This cross wall parts the battery bay of a driverless stacker from its drive end, and carries the equipment there. With x from the centre line and z from the floor, it is welded between side plates at x ±392 (the left one meets it only from z 695 to 838, above a battery hatch that must come off), to a deck at z 150 to 160, a battery floor at 78 to 88 and two webs at x ±240, z 160 to 338, that bring in 1.8 kN·m from the drive wheel; it stays 30 off the floor and stops a lid at 854. It holds a pump pack (148 x 44 pattern about -295, 600), tiller bracket (84 x 48 about 0, 686), power panel (238 x 381 about 231, 582.5), horn (0, 600), junction box (-125, 454 and 566), battery connector (20, 750 and 780), filler strip (±40, 834) and cover (±378, 340 and 785), and passes a 15 mm hose at (-90, 44) and 44 mm grommets at (255, 812) and (-150, 730); 200 a year.

Most of the equipment at the drive end hangs on this wall, so it is one flat S355 plate, 784 x 824 x 10 mm, laser-cut and welded in at both sides. On the left the weld runs only above the battery hatch; the 665 mm of edge below z 695 stay unwelded, so that the hatch comes off. A folded sheet would be lighter, but too thin to hold threads.

Ten millimetres give the tiller bracket's M10 screws one diameter of thread. The pump pack gets M8 threads, the panel and horn M6, the small units M5. All but the battery connector and the cover can then be fitted wholly from the drive end, with no nuts to hold in the battery bay. Only the cover's four points are clearance holes, 6.6 mm; its two upper screws go in from the bay's side.

The hose passes through a slot 40 wide that is open at the lower edge, so it can be laid in from below with its end fittings on. The two cable ways are plain 44 mm holes for their grommets. The thread holes are drilled and tapped in a jig after cutting, which keeps the patterns true to each other.

The model, in CadQuery:

```python
"""Bulkhead."""

import cadquery as cq

BOTH = (1, -1)
CLEAR = {3: 3.4, 4: 4.5, 5: 5.5, 6: 6.6, 8: 9, 10: 11, 12: 13.5, 16: 17.5}  # ISO 273 clearance holes


def pair(u, v):
    """Two places, left and right."""
    return [(u, v), (-u, v)]


def grid(du, dv, u=0, v=0):
    """Four places, du and dv to each side of (u, v)."""
    return [(u + a * du, v + b * dv) for a in BOTH for b in BOTH]


def shifted(places, u, v):
    return [(a + u, b + v) for a, b in places]


HALF = 400  # half the body's width
LOW = 30  # ground clearance of the plates
SIDE_T = 8
WALL_T = 10
INSIDE = HALF - SIDE_T
BULK_TOP = 854
HOSE_X = -90
HOSE_Z = 44
POWER_WAY = (255, 812)
HARNESS_WAY = (-150, 730)
WAY_D = 44
LUG_HEIGHTS = (340, 785)
LUG_X = 378
STRIP_HOLES = pair(40, 834)
SHELF_Z = 730
BRACKET_HOLES = grid(42, 24, 0, SHELF_Z - 44)
PLUG_AT = (20, 765)
PLUG_HOLES = [(0, 15), (0, -15)]
PACK_X = -295
PACK_Z = 600
PACK_HOLES = grid(74, 22)
PANEL_X = (100, 362)
PANEL_Z = (380, 785)
PANEL_HOLES = [(x, z) for x in (PANEL_X[0] + 12, PANEL_X[1] - 12) for z in (PANEL_Z[0] + 12, PANEL_Z[1] - 12)]
JUNCTION_AT = (-125, 510)
JUNCTION_HOLES = [(0, 56), (0, -56)]
HORN_AT = (0, 600)


hose_way = (
    cq.Workplane("XZ")
    .moveTo(HOSE_X, (LOW - 15 + HOSE_Z + 22) / 2)
    .rect(40, HOSE_Z + 22 - (LOW - 15))
    .extrude(-WALL_T)
    .edges("|Y")
    .fillet(12)
)

result = (
    cq.Workplane("XZ")
    .moveTo(0, (LOW + BULK_TOP) / 2)
    .rect(2 * INSIDE, BULK_TOP - LOW)
    .extrude(-WALL_T)
    .cut(hose_way)
    .pushPoints([POWER_WAY, HARNESS_WAY])
    .hole(WAY_D)
    .pushPoints([p for z in LUG_HEIGHTS for p in pair(LUG_X, z)])
    .hole(CLEAR[6])
    .pushPoints(shifted(PACK_HOLES, PACK_X, PACK_Z))
    .hole(8)
    .pushPoints(BRACKET_HOLES)
    .hole(10)
    .pushPoints(PANEL_HOLES + [HORN_AT])
    .hole(6)
    .pushPoints(shifted(PLUG_HOLES, *PLUG_AT) + shifted(JUNCTION_HOLES, *JUNCTION_AT) + STRIP_HOLES)
    .hole(5)
)
```
